Two code-reading cameras sit on a robot's turning axis, one looking at the ground and one straight up. Hold both, on one support.

Heights are from the ground, and x and y from the axis, with y along the direction of travel. The steel floor plate's top is at 32.8 mm; it has a 58 mm opening on the axis and can be tapped beside it. The lower camera's front face is at 100 mm, the upper one's at 178 mm. Each camera is 64 mm wide in x and 36 mm deep, weighs 170 g, and has two M4 threads in its side face, at y ±12 mm, 18 mm behind the front.

At a sideways shock of 2 g the upper camera should move less than 0.5 mm. One per robot, 300 a year.

Since both cameras have threads in the same side, one upright beside them can carry the pair and keep their axes together. An L of 3 mm S235 sheet does it: laser cut, bent once, zinc plated.

The upright is 42 mm wide and stands with its width along the direction of travel, so braking loads it edge-on, where it is stiffest. Sideways it is a plain cantilever. At 2 g each camera pushes with 3.3 N and the upright's own weight with 2.7 N, and the upper camera moves about 0.31 mm, the foot's bending included.

Its inner face is 32 mm from the axis, against the cameras' sides and 3 mm outside the floor's opening. Holes of 4.5 mm at 118 and 160 mm set the two front faces at the heights asked for.

The foot points away from the opening. Two M4 screws hold it, 54 mm from the axis, where a driver reaches them from above past the cameras.

The part in CadQuery (millimetres):

```python
"""Camera post."""

import cadquery as cq

FLOOR_T = 4.76
BRACKET_T = 3.04
BEND_R = 3.5
FLOOR_Z, DECK_Z = 28, 100
CAMERA, CAMERA_Z, CAMERA_HOLES = (64, 50, 36), (100, 178), 12
FRONT = "XZ"  # its normal points to -y
SIDE = "YZ"
SIDES = (-1, 1)  # the holes of each pair lie at -y and +y
FLOOR_TOP = FLOOR_Z + FLOOR_T
CAMERA_FEET = [(CAMERA[0] / 2 + 22, side * CAMERA_HOLES) for side in SIDES]


def holes(plane, d, spots, depth):
    """Round pins from a plane, to cut as holes."""
    return cq.Workplane(plane).pushPoints(spots).circle(d / 2).extrude(depth)


CAMERA_SCREW_Z = (CAMERA_Z[0] + CAMERA[2] / 2, CAMERA_Z[1] - CAMERA[2] / 2)
BACK_X = CAMERA[0] / 2
FOOT_END = CAMERA_FEET[0][0] + 9
POST_TOP = CAMERA_SCREW_Z[1] + 12
INNER_CORNER = (BACK_X + BRACKET_T, 0, FLOOR_TOP + BRACKET_T)

post = (
    cq.Workplane(FRONT)
    .polyline([
        (BACK_X, FLOOR_TOP),
        (FOOT_END, FLOOR_TOP),
        (FOOT_END, FLOOR_TOP + BRACKET_T),
        (BACK_X + BRACKET_T, FLOOR_TOP + BRACKET_T),
        (BACK_X + BRACKET_T, POST_TOP),
        (BACK_X, POST_TOP),
    ])
    .close()
    .extrude(42 / 2, both=True)
    .edges(cq.selectors.NearestToPointSelector(INNER_CORNER))
    .fillet(BEND_R)
    .faces("<X")
    .edges("<Z")
    .fillet(BEND_R + BRACKET_T)
    .cut(holes("XY", 4.5, CAMERA_FEET, DECK_Z))
    .cut(holes(SIDE, 4.5, [(side * CAMERA_HOLES, z) for z in CAMERA_SCREW_Z for side in SIDES], CAMERA[0]))
)

result = post
```
